- Joins a robot's forearm to its wrist, and holds the front bearing of a drive tube that turns inside. Lengths are from the forearm's end face.
- **Forearm:** centring bore 56 mm, 7 deep; the face is 123 across.
- **Wrist:** face at 54 mm; centring bore 70 mm, 8 deep; eight M10 threads on an 88 mm circle. The screws come from inside the forearm.
- Both faces have a 10 mm locating pin at radius 43, midway between two screws; the two pins lie in line with each other.
- **Drive tube:** 25 mm, in a 25 x 47 x 12 ball bearing that ends at 59 mm and must be held both ways. A 25 x 42 x 7 lip seal at the forearm's end keeps the wrist's grease in.
- **Load:** 2.5 kN m of bending at the elbow's peak torque, and 1,960 N m of twist.
- 300 are needed a year.

Bearing, seal and both centring faces must share one axis, or the drive tube runs out of line. A round piece turned from C45 bar gives that directly.

It is a thick ring, 104 mm outside, within the forearm's 123. Spigots 5 mm long stand out at both ends, 0.05 mm under their bores. Eight 11 mm holes let the M10 screws pass right through, so one set of screws clamps forearm, neck and wrist together. The thinnest wall, 2.5 mm outside those holes, carries little: 2.5 kN m makes only about 27 MPa in the whole section.

The bore is 38 mm in the middle and clears the tube. It opens to 42 mm for the seal, and to 46.98 mm for the bearing, whose outer ring is pressed against the shoulder. Four M4 threads in the wrist-side end take a ring that holds the bearing from the other side. Pin holes at both ends clock the two joints.

The part in build123d (millimetres):

```python
"""Wrist neck."""

import math
from typing import NamedTuple
from build123d import *

WAYS = {"+X": (1, 0, 0), "-X": (-1, 0, 0), "+Y": (0, 1, 0), "-Y": (0, -1, 0), "+Z": (0, 0, 1), "-Z": (0, 0, -1)}
PITCH = {3: 0.5, 4: 0.7, 5: 0.8, 6: 1, 8: 1.25, 10: 1.5, 12: 1.75, 16: 2, 20: 2.5}
CLEARANCE = {3: 3.4, 4: 4.5, 5: 5.5, 6: 6.6, 8: 9, 10: 11, 12: 13.5, 16: 17.5, 20: 22}  # ISO 273
COUNTERBORE = {3: 6.5, 4: 8, 5: 10, 6: 11, 8: 15, 10: 18, 12: 20, 16: 26, 20: 36}
STOCK = 4  # on the cast faces that are machined
LEAD_IN = 0.6
EDGE_BREAK = 0.4
PILOT_PLAY = 0.05  # comes off each spigot
GRIP = 0.02  # N7, round a bearing's outer ring or a pressed pin
CLIP_PLAY = 0.1  # of a circlip in its groove
STANDING = (Align.CENTER, Align.CENTER, Align.MIN)


def on(way, x=0, y=0, z=0):
    """The face through a point that looks the named way."""
    return Plane((x, y, z), x_dir=(0, 0, 1) if way[1] == "X" else (1, 0, 0), z_dir=WAYS[way])


def polar(radius, angle):
    return radius * math.cos(math.radians(angle)), radius * math.sin(math.radians(angle))


def circle(d, count, first=0.5):
    """Even places on a circle, the first so many pitches from the face's x."""
    return [polar(d / 2, 360 * (k + first) / count) for k in range(count)]


def steps(start, *lengths):
    """Points (diameter, z) of a stepped outline, from pairs of a diameter and the z where it ends."""
    starts = [start, *(z for _, z in lengths)]
    return [p for z0, (d, z1) in zip(starts, lengths) for p in ((d, z0), (d, z1))]


CENTRE = [(0, 0)]


class Holes(NamedTuple):
    """Drilled, tapped or reamed into a face; a counterbore of diameter sink clears what stands above that face."""
    face: Plane
    at: list
    d: float
    depth: float
    kind: str = "drill"
    through: bool = True
    sink: float = 0
    above: float = 0

    @property
    def drilled(self):
        """Depth of the drill's full diameter."""
        return self.depth + (0 if self.through else {"drill": 0, "ream": 2, "tap": 2.5 * PITCH.get(self.d, 0)}[self.kind])


class Seat(NamedTuple):
    """A round pocket in a face, opened from a hole of diameter rough; a fit is H7 and has a lead-in."""
    face: Plane
    d: float
    depth: float
    rough: float = 0
    fit: bool = True


class Facing(NamedTuple):
    """A ring faced down to a plane; with spigot, what lies inside it stays as a register."""
    face: Plane
    d: float
    inner: float = 0
    stock: float = STOCK
    spigot: bool = False


class Flat(NamedTuple):
    """A rectangle with round corners, milled down to a plane; with rim, there is metal only so far in from its edge."""
    face: Plane
    width: float
    height: float
    radius: float
    stock: float = STOCK
    rim: float = 0


class Rim(NamedTuple):
    """Broken edges in a plane: the mouths of the openings at these places and the outlines of their faces, or else the outlines of all its faces.
    One that isn't drawn is cut all the same"""
    face: Plane
    at: list = []
    outline: bool = True
    drawn: bool = True

    def wires(self, faces):
        """The outlines, and the mouths."""
        flats = [f for f in faces.filter_by(GeomType.PLANE) if f.normal_at().dot(self.face.z_dir) > 0.9999 and abs(self.face.to_local_coords(f.center()).Z) < 0.01]
        openings = [(f, wire) for f in flats for wire in f.inner_wires()]
        chosen = [min(openings, key=lambda opening: (opening[1].bounding_box().center() - self.face.from_local_coords(place)).length) for place in self.at]
        outlines = [f.outer_wire() for f in flats if self.outline and (not chosen or any(f is host for host, _ in chosen))]
        return outlines, [wire for _, wire in chosen]


class Groove(NamedTuple):
    """For a circlip that lies on the face, in a bore or on a shaft of diameter seat."""
    face: Plane
    seat: float
    clip: tuple

    @property
    def inside(self):
        return self.clip.outside - self.seat < self.seat - self.clip.bore

    @property
    def d(self):
        return self.clip.outside if self.inside else self.clip.bore

    @property
    def width(self):
        return round(self.clip.width + CLIP_PLAY, 2)

    @property
    def land(self):
        """Its floor on a piece that lies along z: diameter, from, to."""
        return self.d, *sorted(self.face.offset(z).origin.Z for z in (0, self.width))


class Key(NamedTuple):
    """DIN 6885 A, or B with square ends, with the depths of its seat in the shaft and of its way in the hub."""
    width: float
    height: float
    length: float
    seat: float
    way: float
    square: bool = False

    @property
    def slot(self):
        return self.length + self.width * self.square


class Keyseat(NamedTuple):
    """On the +x side of a shaft of diameter d, with its middle at z; it may run into a shoulder of some height."""
    key: Key
    d: float
    z: float
    shoulder: float = 0


class Bolts(NamedTuple):
    """A pattern of cap screws that clamp a thickness grip to a tapped face."""
    size: int
    length: int
    grip: float
    at: list

    def clear(self, face, above=0, depth=None):
        return Holes(face, self.at, CLEARANCE[self.size], depth or self.grip, sink=COUNTERBORE[self.size] if above else 0, above=above)

    def tapped(self, face, through=0):
        return Holes(face, self.at, self.size, through or math.ceil(self.length - self.grip + 1.6 * PITCH[self.size]), "tap", bool(through))

    @property
    def from_below(self):
        return self._replace(at=[(x, -y) for x, y in self.at])

    def places(self, tapped_face):
        return [tapped_face * Pos(u, v, self.grip) for u, v in self.at]


class Dowel(NamedTuple):
    """A locating pin, half in each piece; beside a spigot or a round pin it is a diamond pin."""
    d: int
    length: int
    at: list

    from_below = Bolts.from_below

    def hole(self, face, through=0, grip=0):
        return Holes(face, self.at, self.d - grip, through or self.length / 2 + 1, "ream", bool(through))

    def places(self, face):
        return [face * Pos(u, v, -self.length / 2) * Rot(0, 0, math.degrees(math.atan2(v, u))) for u, v in self.at]


class Turned(NamedTuple):
    """Outside and bore as points (diameter, z) with z rising; square outer corners are chamfered by edge."""
    outside: list
    bore: list = []
    edge: float = LEAD_IN

    @property
    def outline(self):
        """The half section as points (radius, z), anticlockwise."""
        bore = self.bore or [(0, self.outside[0][1]), (0, self.outside[-1][1])]
        loop, out = [Vector(d / 2, z) for d, z in self.outside + bore[::-1]], []
        for before, p, after in zip(loop[-1:] + loop, loop, loop[1:] + loop[:1]):
            a, b = p - before, after - p
            size = min(self.edge, 0.45 * a.length, 0.45 * b.length)
            square = p.X > 0 and size > 0.15 and a.normalized().cross(b.normalized()).Z > 0.99
            out += [p - a.normalized() * size, p + b.normalized() * size] if square else [p]
        return [(p.X, p.Y) for p in out]


class Bearing(NamedTuple):
    bore: float
    outside: float
    width: float

    @property
    def race(self):
        return self.bore + 0.32 * (self.outside - self.bore)


B6005 = Bearing(25, 47, 12)
TUBE_SEAL = Bearing(25, 42, 7)
NECK_L = 54
SPIGOT = 5
NECK_BOLTS, NECK_DOWEL, NECK_PILOTS = Bolts(10, 100, 84, circle(88, 8)), Dowel(10, 24, [(43, 0)]), (56, 70)
NECK = Turned(steps(-SPIGOT, (NECK_PILOTS[0] - PILOT_PLAY, 0), (104, NECK_L), (NECK_PILOTS[1] - PILOT_PLAY, NECK_L + SPIGOT)),
              steps(-SPIGOT, (TUBE_SEAL.outside, TUBE_SEAL.width - SPIGOT), (38, NECK_L + SPIGOT - B6005.width), (B6005.outside - GRIP, NECK_L + SPIGOT)))
RETAINER, RETAINER_FACE = Bearing(42, 67, 3), on("+Z", z=NECK_L + SPIGOT)
RETAINER_BOLTS = Bolts(4, 10, RETAINER.width, circle(56, 4))
NECK_CUTS = [NECK_BOLTS.clear(on("-Z"), depth=NECK_L), NECK_DOWEL.hole(on("-Z")), NECK_DOWEL.hole(on("+Z", z=NECK_L)), RETAINER_BOLTS.tapped(RETAINER_FACE)]


def rod(d, z0, z1, face=Plane.XY, at=CENTRE, mode=Mode.ADD):
    with Locations(face.offset(z0)), Locations(*at):
        Cylinder(d / 2, z1 - z0, align=STANDING, mode=mode)


def bore(d, z0, z1, face=Plane.XY, at=CENTRE):
    rod(d, z0, z1, face, at, Mode.SUBTRACT)


def block(width, height, radius, z0, z1, face=Plane.XY, at=CENTRE, taper=0, mode=Mode.ADD):
    """A rectangle with round corners, extruded from z0 to z1."""
    for place in at:
        with BuildSketch(face.offset(z0), mode=Mode.PRIVATE) as outline, Locations(place):
            RectangleRounded(width, height, radius) if radius else Rectangle(width, height)
        extrude(outline.sketch, z1 - z0, taper=taper, mode=mode)


def spun(points, face=Plane.XY, mode=Mode.ADD):
    """Points (diameter, z) or (diameter, z, fillet), revolved about the face's normal."""
    with BuildSketch(Plane(face.origin, face.x_dir, -face.y_dir), mode=Mode.PRIVATE) as half:
        with BuildLine():
            Polyline([(d / 2, z) for d, z, *_ in points], close=True)
        make_face()
        for d, z, radius in (p for p in points if len(p) == 3):
            fillet(half.vertices().sort_by_distance((d / 2, z, 0))[0], radius)
    revolve(half.sketch, Axis(face.origin, face.z_dir), mode=mode)


def turn(shape):
    spun([(2 * r, z) for r, z in shape.outline])


def key_shape(seat, height, mode):
    with BuildSketch(on("+X", seat.d / 2 - seat.key.seat, 0, seat.z), mode=Mode.PRIVATE) as outline:
        Rectangle(seat.key.length, seat.key.width) if seat.key.square and mode == Mode.ADD else SlotOverall(seat.key.slot, seat.key.width)
    extrude(outline.sketch, height, mode=mode)


def machine(cuts):
    """Takes a piece's list of faces, seats and holes out of it."""
    for c in cuts:
        if isinstance(c, Flat):
            block(c.width, c.height, c.radius, 0, c.stock + 1, c.face, mode=Mode.SUBTRACT)
        elif isinstance(c, Facing):
            inside = [(c.inner - 2 * LEAD_IN - 2, c.stock + 1), (c.inner, c.stock - LEAD_IN)] if c.spigot else [(c.inner, c.stock + 1)]
            spun([(c.inner, 0), (c.d, 0), (c.d, c.stock + 1), *inside], c.face, Mode.SUBTRACT)
        elif isinstance(c, Seat):
            mouth = [(c.d, -LEAD_IN), (c.d + 2 * LEAD_IN + 0.4, 0.2)] if c.fit else [(c.d, 0.2)]
            spun([(0, -c.depth), (c.d, -c.depth), *mouth, (0, 0.2)], c.face, Mode.SUBTRACT)
        elif isinstance(c, Groove):
            clear = c.seat + (-1 if c.inside else 1)
            spun([(c.d, 0), (clear, 0), (clear, c.width), (c.d, c.width)], c.face, Mode.SUBTRACT)
        elif isinstance(c, Rim):
            if c.drawn:
                chamfer([edge for wires in c.wires(faces()) for wire in wires for edge in wire.edges()], EDGE_BREAK)
        elif isinstance(c, Keyseat):
            key_shape(c, c.key.height + c.shoulder, Mode.SUBTRACT)
        else:
            if c.sink:
                bore(c.sink, 0, c.above, c.face, c.at)
            if c.d:
                bore(c.d, -c.depth, 0, c.face, c.at)
            if c.drilled > c.depth:
                bore(c.d - (PITCH[c.d] if c.kind == "tap" else 0.2), -c.drilled, -c.depth, c.face, c.at)


shape = NECK
cuts = NECK_CUTS

with BuildPart() as piece:
    turn(shape)
    machine(cuts)

result = piece.part
```
